- Closes the outer side of a battery case on a robot's flank.
- Datum: the middle of the case's rim; x along the case, y up.
- Rim: 360 × 204 mm outside with 12 mm corners, round an opening of 338 × 182 mm. A rubber gasket 2 mm thick lies on it and is to be squeezed to 1.6 mm.
- Threads in the rim, M4 and 8 mm deep, in holes 11 mm deep: at x 0, ±80 and ±160 with y ±96; at x ±174 with y ±27 and ±80. Screws are M4 × 16.
- Behind it lies a sealed 8.8 kg battery. Foam pads between the two press it lightly into the case and bear on the lid; allow 100 N when the robot is jolted.
- Room: 20.6 mm outward from the rim, to stay inside the tyres' outer faces.
- Rain, mud, hosing and sunlight.
- 60 a year.

Sixty lids a year would not pay for an injection mould, so the lid is printed, in PETG, which stands water and knocks. It lies with its flat side on the bed, and that side becomes the gasket face.

The plate is 6 mm thick. An M4 × 16 screw then reaches 16 − 6 − 1.6 = 8.4 mm past the squeezed gasket and uses the whole 8 mm thread. The eighteen screws are never more than 80 mm apart, which keeps the plate from bowing between them and letting the gasket go slack.

The wide middle has no screws, so three ribs stiffen it against the battery. Each is 230 mm long, 22 mm wide at its foot and 5 mm high, with 45° flanks that shed mud. Plate and ribs together stand 11 mm high and, on the squeezed gasket, reach 12.6 mm out from the rim, within the 20.6 mm allowed. Prints shrink as they cool, so the 4.5 mm screw holes are drilled afterwards in the same jig as the case's holes.

The model, in build123d:

```python
"""Case lid. z = 0 is its gasket face, 1.6 mm outward from the case's rim; z points outward."""

from build123d import *

CLEAR = {3: 3.4, 4: 4.5, 5: 5.5, 6: 6.6, 8: 9, 10: 11, 12: 13.5, 16: 17.5}
CASE_L = 360
CASE_H = 204
CASE_RIB = 6
LID_T, LID_RIB_L, LID_RIB_W, LID_RIB_H, LID_RIB_PITCH = 6, 230, 22, 5, 52
LID_SCREWS = [(x, y) for x in (-160, -80, 0, 80, 160) for y in (-96, 96)] + [(x, y) for x in (-174, 174) for y in (-80, -27, 27, 80)]


def holes(points, d):
    """Round holes in the open sketch."""
    with Locations(*points):
        Circle(d / 2, mode=Mode.SUBTRACT)


with BuildPart() as lid:
    with BuildSketch():
        RectangleRounded(CASE_L, CASE_H, 6 + CASE_RIB)
        holes(LID_SCREWS, CLEAR[4])
    extrude(amount=LID_T)
    with BuildSketch(Plane.XY.offset(LID_T)):
        with GridLocations(0, LID_RIB_PITCH, 1, 3):
            SlotOverall(LID_RIB_L, LID_RIB_W)
    extrude(amount=LID_RIB_H, taper=45)

result = lid.part
```
